One piece has to join knee and ankle of a humanoid robot's leg and carry both ankle drives; 100 a year. From the knee axis, where a 24 mm axle fixed to this piece turns in thigh plates 100 mm apart, a 22 mm pin sits 23.7 mm behind and 57.3 below and takes up to 16 kN (the knee drive's peak of 380 N m at either end of its travel) from a link 40 mm off the middle plane, and the ankle's pitch axis lies 460 below, where a cross 23.8 mm wide over its bushes turns on a pin with ends of 14 and 10 mm. The drives, 96 mm across, sit 126 and 226 below the knee with their outputs to opposite sides, 42 mm from the middle plane; each is mounted by a shoulder 36 behind its output, a 79 mm barrel and six M4 screws on an 87 mm circle. Push-off puts 4 kN on the ankle, and covers, a fuse and a cable clamp need threads.

The drives shape this piece. Their shoulders lie 6 mm either side of the middle plane, so a 12 mm web carries both. Round them the shin keeps its full 40 mm thickness only where it pays: a wall 5.5 mm deep runs down the front like a flange, and the back stays open for motors and plugs.

It is milled from one block of 7075-T6, from both flanks and the front. Axle and pin are pressed through the full 40 mm. The link pulls 40 mm off the middle, so the pin's bore sees 16,000 / (22 x 40) x (1 + 6 x 40 / 40) = 127 MPa at its edge.

The ankle slot is 24 mm wide and reaches 46 mm above the axis, so that the foot can swing. It leaves two 8 mm cheeks; 4 kN shared by both is 25 MPa on the smaller bore. Unequal bores let the stepped pin enter from one side. Pockets above and below the drives leave 5 mm webs, and one carries the fuse.

The model, in build123d:

```python
"""Shin."""

import math
from functools import cache
from typing import NamedTuple
from build123d import *

SHIN = 460


def sin(degrees):
    return math.sin(math.radians(degrees))


def cos(degrees):
    return math.cos(math.radians(degrees))


def circle_of(d, count, first=0):
    """Points evenly spaced on a circle of diameter d."""
    return [(d / 2 * cos(first + k * 360 / count), d / 2 * sin(first + k * 360 / count)) for k in range(count)]


def both(points):
    """The points and their mirror images across the first coordinate."""
    return [(s * p[0], *p[1:]) for p in points for s in (1, -1)]


LEAD_IN = 0.5                   # chamfer on pilots, seats and shaft ends
PITCH = {2: 0.4, 2.5: 0.45, 3: 0.5, 4: 0.7, 5: 0.8, 6: 1, 8: 1.25, 10: 1.5}
BEARINGS = {"688": (8, 10.6, 16, 5), "6802": (15, 17.9, 24, 5), "6803": (17, 19.9, 26, 5), "6904": (20, 25.6, 37, 9)}   # bore, inner ring, outside, width
SHIELD = 3.5
COVER_END = 2
BOARD, BOARD_D, BOARD_CIRCLE, BOARD_SCREW = 1.6, 66, 59, 2.5
BULKHEAD, BULKHEAD_WEB = 7, 3   # the housing's wall between reducer and motor, and what its recess leaves


class Brake(NamedTuple):
    name: str
    d: float
    length: float
    circle: float
    slip: float                 # N m at which its hub slips
    grams: tuple                # of body and disc


class Module(NamedTuple):
    name: str
    d: float                    # over the reducer's case
    gear: float                 # reducer length
    race: float                 # of which the output bearing takes so much
    shoulder: float             # the face by which it is mounted
    barrel: float
    bolts: int                  # through the case, and as many on the output
    case_circle: float
    case_screw: float
    out_d: float
    out_circle: float
    out_screw: float
    spigot: float
    spline: float               # pitch diameter of the gear
    stator: float
    air_gap: float              # diameter between stator and rotor
    yoke: float                 # bore of the rotor's magnet ring
    stack: float
    coil: float                 # height of the end turns
    bearing: str
    tie_circle: float
    tie: float
    rib: float                  # end shield to driver board
    headroom: float             # driver board to cover
    board_d: float = BOARD_D
    board_circle: float = BOARD_CIRCLE
    board_screw: float = BOARD_SCREW
    pin: float = 4              # output encoder pin
    socket_y: float = -20
    plug_y: float = 27.5        # the motor's plug
    plug: tuple = (3.3, 1.9, 8)                       # its pitch, the board's holes for its socket, and its height
    lead: tuple = (4, 8.5)      # the sleeve round the motor's leads, and the width of their slot
    pad: tuple = (38, 7, 18, 3.5)                     # thermal pad over the transistors: length, width, y, free thickness
    brake: Brake = None
    recess: tuple = (BULKHEAD - BULKHEAD_WEB, 2)      # for the end turns, in the housing and in the end shield
    fluted: bool = False

    @property
    def necked(self):
        """A long-cup reducer is mounted by its own flange, and its neck runs on through the ring."""
        return self.shoulder < self.gear

    @property
    def bulkhead(self):
        return self.gear + BULKHEAD

    @property
    def iron(self):
        return self.bulkhead - self.recess[0] + 1 + self.coil

    @property
    def back(self):
        return self.iron + self.stack + self.coil + 2 - self.recess[1]

    @property
    def hub(self):
        """Depths between which the rotor sits on its shaft; the magnet ring overhangs the bearings."""
        return self.iron + self.recess[0], self.iron + self.stack - self.recess[1]

    @property
    def board(self):
        return self.back + SHIELD + self.rib

    @property
    def length(self):
        return self.board + BOARD + self.headroom + COVER_END

    @property
    def pilot(self):
        """The barrel as turned, to slide into its ring."""
        return round(0.9985 * self.barrel, 2)

    @property
    def journal(self):
        return BEARINGS[self.bearing][0]

    @property
    def sink(self):
        """Depth of the counterbores in the case."""
        return max(self.case_screw, 5)

    @property
    def micro(self):
        """It takes a bought drive board."""
        return self.board_d < BOARD_D

    @property
    def stop_pin(self):
        return self.case_screw + 1


SMALL = Module("Small", 96, 30, 13, 36, 79, 6, 87, 4, 72, 54, 5, 26, 63, 63, 45, 37, 24, 3, "6802", 70, 3, 10, 3.9)
PLATE = 12
ROOT = 9


class Unit(NamedTuple):
    """A bought box on a base with two screws, its length along x."""
    length: float
    wide: float
    high: float
    screw: float

    @property
    def screws(self):
        return both([(self.length / 2 - self.screw - 0.5, 0)])


FUSE = Unit(34, 12, 10, 3)
KNEE_CRANK = 62
KNEE_RANGE = 135
KNEE_LEVER = (KNEE_CRANK * cos(KNEE_RANGE / 2), -KNEE_CRANK * sin(KNEE_RANGE / 2))
SHIN_CLAMP = (36, -70)
KNEE_AXLE = 24
SHIN_PIN = 22
SHIN_HALF, SHIN_FRONT, FORK_HALF, FORK_DEEP = 20, 55, 12, 46
ANKLE_DRIVE_DROPS = (126, 226)
KNEECAP_SCREWS, SHIN_SCREWS = [(-31, -30), (-44, -74)], [(-42, -274), (0, -335), (0, -380)]
SHIN_WEB, SHIN_FUSE = 5, (-3, -305)
ANKLE_SEATS = (14, 10)          # of the stepped pitch pin, in the two cheeks


def case_points(m):
    return circle_of(m.case_circle, m.bolts, 180 / m.bolts)


def section_of(corners):
    """Half section of a round piece from (diameter, z) or (diameter, z, chamfer) corners."""
    points = []
    for before, here, after in zip(corners[-1:] + corners[:-1], corners, corners[1:] + corners[:1]):
        p = Vector(here[0] / 2, here[1])
        points += [p + (Vector(q[0] / 2, q[1]) - p).normalized() * here[2] for q in (before, after)] if len(here) > 2 else [p]
    return Plane.XZ * Face(Wire.make_polygon(points))


def outline_of(*discs):
    """The taut outline round (x, y, radius) discs that are listed anticlockwise; a negative radius makes a hollow."""
    touches = []
    for (x0, y0, r0), (x1, y1, r1) in zip(discs, discs[1:] + discs[:1]):
        out = math.degrees(math.atan2(y1 - y0, x1 - x0) - math.acos((r0 - r1) / math.hypot(x1 - x0, y1 - y0)))
        touches.append((Vector(x0 + r0 * cos(out), y0 + r0 * sin(out)), Vector(x1 + r1 * cos(out), y1 + r1 * sin(out))))
    edges = []
    for (a, b), (c, _) in zip(touches, touches[1:] + touches[:1]):
        edges.append(Edge.make_line(a, b))
        if (c - b).length > 1e-4:
            edges.append(Edge.make_tangent_arc(b, b - a, c))
    return Face(Wire(edges))


def rounded_of(corners, radius):
    """A polygon with its corners rounded; a third number gives a corner a radius of its own."""
    ends = []
    for before, here, after in zip(corners[-1:] + corners[:-1], corners, corners[1:] + corners[:1]):
        p = Vector(*here[:2])
        u, v = ((Vector(*q[:2]) - p).normalized() for q in (before, after))
        back = (here[2] if len(here) > 2 else radius) / math.tan(math.radians(u.get_angle(v)) / 2)
        ends.append((p + u * back, p + v * back, -u))
    edges = []
    for (a, b, way), (c, _, _) in zip(ends, ends[1:] + ends[:1]):
        if (b - a).length > 1e-6:
            edges.append(Edge.make_tangent_arc(a, way, b))
        if (c - b).length > 1e-6:
            edges.append(Edge.make_line(b, c))
    return Face(Wire(edges))


def slab(face, plane, start, end):
    """The outline on a plane, extruded from one height over it to another."""
    return Solid.extrude(plane.offset(start) * face, plane.z_dir * (end - start))


def spun(corners):
    return Solid.revolve(section_of(corners), 360, Axis.Z)


def at_points(plane, points, tool):
    return [tool.moved(plane.location * Pos(*p)) for p in points]


def bores(plane, points, d, depth, lead=0):
    """Holes that enter at the plane and run against its normal, with a lead-in at the mouth."""
    mouth = [(d + 2 * lead, 0), (d, -lead)] if lead else [(d, 0)]
    return at_points(plane, points, spun([(0, 0), *mouth, (d, -depth), (0, -depth)]))


def thread_depth(screw):
    return 2 * screw + 2


def taps(plane, points, screw, depth=None):
    """Blind tapped holes, drilled three pitches deeper than the thread."""
    depth, core = depth or thread_depth(screw), round((screw - PITCH[screw]) * 20) / 20
    floor = depth + 3 * PITCH[screw]
    return at_points(plane, points, spun([(0, 0), (screw, 0), (screw, -depth), (core, -depth), (core, -floor), (0, -floor - core / 2 / math.tan(math.radians(59)))]))


def facing(way, at, x_dir=None):
    """The plane that looks along a signed axis ("+X") and cuts that axis at a coordinate; on it, points are (y, z), (x, z) or (x, y), the first one reversed on -X, +Y and -Z."""
    normal = Vector(*[(way[1] == a) * (1 if way[0] == "+" else -1) for a in "XYZ"])
    across = x_dir or {"+X": (0, 1, 0), "-X": (0, -1, 0), "+Y": (-1, 0, 0), "-Y": (1, 0, 0), "+Z": (1, 0, 0), "-Z": (-1, 0, 0)}[way]
    return Plane(Vector(*[(way[1] == a) * at for a in "XYZ"]), x_dir=across, z_dir=normal)


SIDE = facing("+X", 0)
FRONT = facing("-Y", 0)


def oblong(x0, y0, x1, y1, radius=0):
    return rounded_of([(x0, y0), (x1, y0), (x1, y1), (x0, y1)], radius)


def seat(plane, point, d, thick):
    """A through bore for a pilot or a bush, with a lead-in at both ends."""
    return at_points(plane, [point], spun([(0, 0), (d + 2 * LEAD_IN, 0), (d, -LEAD_IN), (d, LEAD_IN - thick), (d + 2 * LEAD_IN, -thick), (0, -thick)]))


def shifted(points, x=0, y=0):
    return [(u + x, v + y) for u, v in points]


def cut(tools):
    add(tools, mode=Mode.SUBTRACT)


def ring_holes(m, plane, thick, at=(0, 0)):
    """Pilot bore and tapped holes of a ring that carries a module by its shoulder; the plane is that shoulder."""
    return seat(plane, at, m.barrel, thick) + bores(plane, shifted(case_points(m), *at), m.case_screw, thick)


@cache
def make_shin():
    """Origin: the middle of the knee axis (x)."""
    upper, lower = (-drop for drop in ANKLE_DRIVE_DROPS)
    ring, face, threads = SMALL.d / 2, facing("+X", SHIN_HALF), [*KNEECAP_SCREWS, *SHIN_SCREWS, SHIN_CLAMP]
    outline = outline_of((0, 0, 22), (-31, -30, 6), (10 - SHIN_FRONT, -78, 10), (14 - SHIN_FRONT, lower - 46, 14), (-118, -378, -100), (0, -SHIN, 15), (218, -378, -200), (0, lower, ring), (0, upper, ring), (*KNEE_LEVER, 18))
    drive_room = rounded_of([(-ring - 1.5, upper + ring + 1.5, ring), (-ring - 1.5, lower - ring - 1.5, ring), (70, lower - ring - 1.5), (70, upper + ring + 1.5)], 0)
    pockets = [outline_of((-36, -288, 7), (-21, -321, 7), (14, -321, 7), (22, -287, 7)), outline_of((-11, -349, 7), (-8, -362, 7), (8, -362, 7), (10, -349, 7)), outline_of((-14, -30, 7), (-34, -54, 7), (-30, -68, 7), (-6, -66, 7), (0, -30, 7))]
    with BuildPart() as part:
        add(slab(outline, SIDE, -SHIN_HALF, SHIN_HALF))
        cut([slab(drive_room, SIDE, s * PLATE / 2, s * SHIN_HALF) for s in (1, -1)] + [slab(p, SIDE, s * SHIN_WEB / 2, s * SHIN_HALF) for p in pockets for s in (1, -1)])
        cut([slab(oblong(-FORK_HALF, -SHIN - 30, FORK_HALF, FORK_DEEP - SHIN, ROOT), FRONT, -40, 40)])
        cut([hole for z in (upper, lower) for hole in ring_holes(SMALL, facing("+X", PLATE / 2), PLATE, (0, z))])
        cut(seat(face, (0, 0), KNEE_AXLE, 2 * SHIN_HALF) + seat(face, KNEE_LEVER, SHIN_PIN, 2 * SHIN_HALF))
        cut([hole for side, d in zip((face, facing("-X", -SHIN_HALF)), ANKLE_SEATS) for hole in bores(side, [(0, -SHIN)], d, SHIN_HALF, LEAD_IN)])
        cut(bores(facing("+X", SHIN_WEB / 2), shifted(FUSE.screws, *SHIN_FUSE), FUSE.screw, SHIN_WEB))
        cut(taps(face, threads, 4) + taps(facing("-X", -SHIN_HALF), [(-y, z) for y, z in threads], 4))
    return part.part


result = make_shin()
```
